At three places inside a small robot arm, the cable harness must be held above a flat milled seat, so that it twists between the holds and does not rub. Each seat is at least 36 mm wide and has two M3 threads, 20 mm apart and 4.7 mm deep; the harness runs 16 mm above the seat, square to the line of the threads, in a slit rubber grommet whose groove is 22 mm across and 1.5 mm wide, and the far side of the grommet's groove lies 9.5 mm from the thread line. The harness is already threaded through the arm when it is fixed, pulls with up to 20 N along its length, and lives in a closed, slightly oily space; 1,200 holds are needed a year.

An angle with one bend does the job: a 14 mm foot on the seat and a 25 mm upright across the harness. I laser cut it from 1.5 mm DC01, the thickness that the groove asks for, and zinc plate it.

The harness cannot be pushed through a closed hole at this stage, so the 22 mm hole opens upwards through a 19 mm mouth. The grommet squeezes through and is then held by the lips. A width of 32 mm leaves 5 mm of steel on each side of the hole and fits the seat, which is at least 4 mm wider.

The pull bends the upright at its foot: 20 N × 16 mm over 32 × 1.5²/6 = 12 mm³ gives 27 MPa, low for this steel. Two 3.4 mm holes take the screws. The inside bend radius is 1.5 mm, equal to the sheet.

The part in CadQuery (millimetres):

```python
"""Cable bracket."""

import cadquery as cq

CLEARANCE = {2.5: 2.9, 3: 3.4, 4: 4.5, 5: 5.5, 8: 9, 10: 11}
BRACKET = (32, 14, 25)
BRACKET_SHEET = 1.5
BRACKET_PITCH = 20
BRACKET_WAY = (22, 16)


def bracket_spots():
    return [(s * BRACKET_PITCH / 2, 4.5 - BRACKET[1]) for s in (-1, 1)]


def bracket_notch(depth):
    """The keyhole that the harness's grommet snaps into."""
    d, middle = BRACKET_WAY
    seat = cq.Workplane("XZ").center(0, middle).circle(d / 2).extrude(depth, both=True)
    mouth = cq.Workplane("XZ").center(0, middle + d / 2).rect(d - 3, d).extrude(depth, both=True)
    return seat.union(mouth)


def make_cable_bracket():
    """An angle that holds the harness."""
    (width, foot, high), t = BRACKET, BRACKET_SHEET
    return (
        cq.Workplane("YZ")
        .moveTo(-foot, 0)
        .lineTo(-2 * t, 0)
        .tangentArcPoint((0, 2 * t), relative=False)
        .lineTo(0, high)
        .lineTo(-t, high)
        .lineTo(-t, 2 * t)
        .tangentArcPoint((-2 * t, t), relative=False)
        .lineTo(-foot, t)
        .close()
        .extrude(width / 2, both=True)
        .cut(bracket_notch(t + 1))
        .copyWorkplane(cq.Workplane("XY", origin=(0, 0, t)))
        .pushPoints(bracket_spots())
        .hole(CLEARANCE[3], t)
    )


result = make_cable_bracket()
```
